Needed: 3,000 covers a year for the display end of a gas flowmeter's transmitter, removable to reach the keys. It's hosed down outdoors at -20 to 45 °C, so IP65, and rides on a slender stem, so keep it light. It may be shoved with 80 N.

Zero is the housing's end face, plus is outward. The housing's mouth is 93 mm wide to -0.6, 89.2 mm to -2.5, then M88 x 1.5 to -17. An 86 x 2 O-ring seals it. An M6 lock screw at 52.5 mm radius backs its 10 mm head out to +1; its 5 mm hexagon key needs access.

Inside, 72 mm boards reach +18 and a 66 mm face plate's screws +27.4. The display shows 36 x 22 mm.

The window is 76 x 6 mm glass between 0.5 mm washers, with a 54 x 2 O-ring in front. Behind it goes an M78 x 1.5 ring, 7 mm high.

I die-cast it in A380, a third of steel's density, and turn the threads and seats. They stay bare when it is powder coated.

An 89 mm collar stops on the housing at -2.5 mm with the rim at +1 mm. That leaves the O-ring 1.6 mm, a 20% squeeze, with almost six threads engaged. The 98 mm rim laps 1.5 mm over the lock screw's head, yet clears its key by 0.6 mm.

The glass seat at 36 mm puts the glass 2.1 mm beyond the face plate's screws. A 58 mm recess, 1.1 mm deep, plus the 0.5 mm washer gives the window's O-ring 1.6 mm too. The 51 mm opening shows the display's 42 mm diagonal and flares to 76 mm for reading from the side.

The inside narrows from 81 to 78.5 mm, which is 2° of draft and clears the boards. Grip flutes open along the die's pull, and an 11 mm slot across the front takes a bar if the thread sticks.

The model, in build123d:

```python
"""Front cover."""

from math import cos, radians, sin, tan
from build123d import *

SEAL_DEPTH = 1.6
GROOVE_W = 2.65
DRAFT = 2
CORE_DRAFT = 1.4
POST_DRAFT = 3
COVER_THREAD = 88
COLLAR_SEAT_L = 2.5
COVER_D, COVER_GAP = 98, 1
COVER_GROOVE_D, COLLAR_D = 88, 89  # the collar keeps the O-ring in its groove and is the cover's stop
COVER_SPIGOT, COVER_BORE, RELIEF_W, RELIEF_DEPTH = 15, 81, 2.65, 1.1
BAND_TOP, SKIRT_D, NOSE_D, FRONT_H, NOSE_EDGE = 17, 94, 89, 45, 3.5
WINDOW_D, BEZEL_D, LIP_Z = 51, 76, 39
SLOT_W = 11
SLOT_DEPTH = 5
FLUTES, FLUTE_PITCH, FLUTE_D, FLUTE_DEPTH, FLUTE_FOOT = 18, 9, 4.5, 1.2, 6.5  # on each side of the spanner slot
SCALLOP_R, SCALLOP_FOOT = 43.5, 40.5
GLASS_SEAT = 36
POCKET_D = 76.4
LINER_T, WINDOW_SEAL_D = 0.5, 58  # a washer on each face of the glass, and the recess of its O-ring
WINDOW_SEAL_Z = GLASS_SEAT - LINER_T + SEAL_DEPTH
RING_THREAD = 78
RING_MOUTH = 21
RING_THREAD_END = 30.5
UP = (Align.CENTER, Align.CENTER, Align.MIN)


def polar(radius, angle):
    return radius * cos(radians(angle)), radius * sin(radians(angle))


def lean(length, angle):
    return length * tan(radians(angle))


FLUTE_ANGLES = [side + FLUTE_PITCH * (k - (FLUTES - 1) / 2) for side in (90, 270) for k in range(FLUTES)]


def section(*points, rounded=None):
    """Half a section about z, from (radius, height) corners; rounded maps a corner to its radius."""
    with BuildSketch(Plane.XZ, mode=Mode.PRIVATE) as half:
        with BuildLine():
            Polyline(*points, close=True)
        make_face()
        for corner, radius in (rounded or {}).items():
            fillet(half.vertices().sort_by_distance((*corner, 0))[0], radius)
    return half.sketch.face()


def on(plane, offset, places):
    return [plane.offset(offset) * Pos(place) for place in places]


def cover_grip(height):
    """The room of a cover's flutes and of its spanner slot."""
    with BuildPart(mode=Mode.PRIVATE) as grip:
        with Locations(on(Plane.XY, FLUTE_FOOT, [polar((COVER_D + FLUTE_D) / 2 - FLUTE_DEPTH, a) for a in FLUTE_ANGLES])):
            Cone(FLUTE_D / 2, FLUTE_D / 2 + lean(BAND_TOP - FLUTE_FOOT, CORE_DRAFT), BAND_TOP - FLUTE_FOOT, align=UP)
        with BuildSketch(Plane.XY.offset(height)):
            Rectangle(2 * COVER_D, SLOT_W)
        extrude(amount=-SLOT_DEPTH, taper=2 * POST_DRAFT)
    return grip.part


def cover_spigot():
    """Corners of the threaded spigot, the collar and the O-ring's groove."""
    thread, stop, flank = COVER_THREAD / 2, -COLLAR_SEAT_L, COVER_GAP - GROOVE_W
    return [(COVER_BORE / 2, -COVER_SPIGOT), (thread - 1, -COVER_SPIGOT), (thread, 1 - COVER_SPIGOT), (thread, stop - RELIEF_W),
            (thread - RELIEF_DEPTH, stop - RELIEF_W), (thread - RELIEF_DEPTH, stop), (COLLAR_D / 2, stop), (COLLAR_D / 2, flank),
            (COVER_GROOVE_D / 2, flank), (COVER_GROOVE_D / 2, COVER_GAP), (COVER_D / 2, COVER_GAP)]


FRONT_SKIN = [(COVER_D / 2 - lean(BAND_TOP - COVER_GAP, CORE_DRAFT), BAND_TOP), (SKIRT_D / 2, BAND_TOP), (NOSE_D / 2, FRONT_H - NOSE_EDGE),
              (NOSE_D / 2 - NOSE_EDGE, FRONT_H), (BEZEL_D / 2, FRONT_H), (WINDOW_D / 2, LIP_Z)]
FRONT_THROAT = (COVER_BORE / 2 - lean(COVER_SPIGOT + RING_MOUTH, DRAFT), RING_MOUTH)


def front_shell(inside):
    with BuildPart(mode=Mode.PRIVATE) as cover:
        revolve(section(*FRONT_SKIN, *inside), Axis.Z)
        add(cover_grip(FRONT_H), mode=Mode.SUBTRACT)
        with Locations(on(Plane.XY, SCALLOP_FOOT, [polar(SCALLOP_R, a) for a in FLUTE_ANGLES])):
            Cone(FLUTE_D / 2 - 0.5, FLUTE_D / 2 + 0.5, FRONT_H - SCALLOP_FOOT, align=UP, mode=Mode.SUBTRACT)
    return cover.part


seal, pocket, thread = WINDOW_SEAL_D / 2, POCKET_D / 2, RING_THREAD / 2

result = front_shell([(WINDOW_D / 2, WINDOW_SEAL_Z), (seal, WINDOW_SEAL_Z), (seal, GLASS_SEAT), (pocket, GLASS_SEAT), (pocket, RING_THREAD_END),
                    (thread, RING_THREAD_END), (thread, RING_MOUTH), FRONT_THROAT, *cover_spigot()])
```
